The left upright of a lifting column needs a seat for a guide rail and a gear rack. The upright is welded steel tube, 100 mm wide, ending 2,084 mm above the floor. Heights below are from the floor, and sideways sizes from the upright's centreline.

- Rail: on the centreline, 28 mm wide, 1,095 mm long, top at 2,170. Fourteen M8 screws at 80 mm pitch, the first 27.5 mm from the end. It is the master rail and must be located sideways. Its blocks pass 6 mm above the seat.
- Rack: 30 mm square, 860 mm long, top at 2,150. Seven M8 screws at 125 mm pitch, the first 55 mm below its top, 64 mm toward the column's middle.
- Buffer block: two M8 screws 24 mm apart on the centreline, at 1,043; the block reaches down to 998.

The right rail's seat must be coplanar. Loads: 6.1 kN at each block, and 5.7 kN along the rack with 2.1 kN side thrust. Indoors; 50 a year.

The rack's screws lie 14 mm outside the upright, so the seat has to be wider than the tube. One S235 flat bar, 1,175 x 110 mm, carries rail, rack and buffer and overhangs the upright by 30 mm on the rack's side. It is sawn and welded on. Welding pulls it out of true, so it is faced afterwards in one set-up with the right rail's seat, then tapped.

The seat is 12 mm thick, enough for M8 threads in the overhang. A shoulder 16 mm wide stands 3 mm above it along the rail's outer edge. The rail is pushed against it and needs no aligning by gauge. At 3 mm it stays clear of the blocks, which pass at 6 mm. The shoulder runs only for the rail's 1,095 mm, which leaves the buffer's seat flat.

CAD program (build123d, mm):

```python
"""Rack pad. x is up, y points away from the column's middle and z to the front.

The origin is the middle of the 12 mm plate: 1,582.5 above the floor, and 25 from the upright's centreline toward the column's middle.
Constants that end in _X count from the column's middle, 240 from that centreline.
"""

from build123d import *

UP = Vector(0, 0, 1)
DOWN = -UP
SIDES = (-1, 1)
SKID_X = 240
PAD_T = 12
PAD_LOW = 995
PAD_TOP = 2170
RACK_PAD_W, RACK_PAD_X, RAIL_SHOULDER = 110, -215, 3  # the left rail is set against the shoulder, and the right one from it
PAD_L = PAD_TOP - PAD_LOW
PAD_Z = (PAD_TOP + PAD_LOW) / 2
RAIL_W = 28
RAIL_PITCH = 80
RAIL_HOLES = 14
RAIL_TOP, RAIL_L = PAD_TOP, 1095
RAIL_Z = RAIL_TOP - RAIL_L / 2
RAIL_SCREWS_Z = [RAIL_Z + RAIL_PITCH * (k - (RAIL_HOLES - 1) / 2) for k in range(RAIL_HOLES)]
LIFT_BUFFER = (40, 32)  # diameter and height; it stands on the buffer block, below the carriage
BUFFER_HOLES = 24
BUFFER_SCREW_DROP = 15
CARRIAGE, CARRIAGE_Z = (580, 370, 20), 2000
CARRIAGE_LOW = CARRIAGE_Z - CARRIAGE[1] / 2
SERVO_X = -116
LIFT_MODULE = 3
LIFT_TEETH = 30
LIFT_RADIUS = LIFT_MODULE * LIFT_TEETH / 2
RACK = 30
RACK_TOP = 2150
RACK_L = 860
RACK_HOLE_PITCH = 125
RACK_HOLES = 7
RACK_X, RACK_Z = SERVO_X - LIFT_RADIUS + LIFT_MODULE - RACK / 2, RACK_TOP - RACK_L / 2
RACK_HOLE_OFFSET = 3  # from the middle of the bar, away from the teeth
RACK_SCREWS_Z = [RACK_Z + RACK_HOLE_PITCH * (k - (RACK_HOLES - 1) / 2) for k in range(RACK_HOLES)]
MODULE_Z = 1658
BELT_TOP = 935
SET_DOWN = MODULE_Z - BELT_TOP  # so far the carriage goes down to lay its load on a conveyor's belts
LIFT_DOWN = SET_DOWN + 2
BUFFER_Z = CARRIAGE_LOW - LIFT_DOWN - LIFT_BUFFER[1]


def mouths(points, inward):
    return [Plane(p, z_dir=-inward) for p in points]


def holes(d, points, inward=DOWN, depth=None):
    with Locations(*mouths(points, inward)):
        Hole(d / 2, depth)


def pad(width, rail_y):
    """x is up; it carries a rail and its buffer. Drill and tap run on into the upright, where no hole is drawn."""
    with BuildPart() as part:
        Box(PAD_L, width, PAD_T)
        holes(8, [(z - PAD_Z, rail_y, 0) for z in RAIL_SCREWS_Z])
        holes(8, [(BUFFER_Z - BUFFER_SCREW_DROP - PAD_Z, rail_y + s * BUFFER_HOLES / 2, 0) for s in SIDES])
    return part.part


rail_y = RACK_PAD_X + SKID_X
with BuildPart() as part:
    add(pad(RACK_PAD_W, rail_y))
    with Locations((PAD_L / 2, RACK_PAD_W / 2, PAD_T / 2)):
        Box(RAIL_L, (RACK_PAD_W - RAIL_W) / 2 - rail_y, RAIL_SHOULDER, align=(Align.MAX, Align.MAX, Align.MIN))
    holes(8, [(z - PAD_Z, RACK_PAD_X - RACK_X + RACK_HOLE_OFFSET, 0) for z in RACK_SCREWS_Z])

result = part.part
```
